Each fly handle of a home gym ends in a bare 25 mm steel tube, with a foam grip of 34 mm outside diameter that stops 15 mm short of the tube's end. The part closes the tube and keeps the grip from creeping off under the pull of the hand. It must come off with a hex key when the grip is renewed. Sweaty hands touch it daily. There are two on a machine, so 4,000 a year are needed.

A plug inside the tube would close it but couldn't hold the grip back, so this is a cap that goes over the outside. It is turned from S235 and chromed against sweat.

The bore is 25.4 mm, an easy slip fit on the tube, and 15 mm deep, so the rim meets the end of the foam. The outside is 36 mm, which covers the 34 mm grip by 1 mm all round. That leaves a 5.3 mm wall, enough for six turns of an M5 set screw halfway along the bore. The closed end is 4 mm thick, with a 1 mm chamfer where the palm may rub.

The model, in OpenSCAD:

```openscad
// Crank cap.

$fn = 96;

SHAFT = 25.4;
BOSS = 36;
CRANK_CAP = 15;
SET_SCREW = 5;
TOP = 4;
CHAMFER = 1;

eps = 0.01;

module set_screw() {
    translate([0, 0, -CRANK_CAP / 2])
        rotate([0, 90, 0])
            cylinder(d = SET_SCREW, h = BOSS);
}

module boss() {
    rotate_extrude()
        polygon([
            [0, -CRANK_CAP],
            [BOSS / 2, -CRANK_CAP],
            [BOSS / 2, TOP - CHAMFER],
            [BOSS / 2 - CHAMFER, TOP],
            [0, TOP]
        ]);
}

difference() {
    boss();
    translate([0, 0, -CRANK_CAP - eps])
        cylinder(d = SHAFT, h = CRANK_CAP + eps);
    set_screw();
}
```
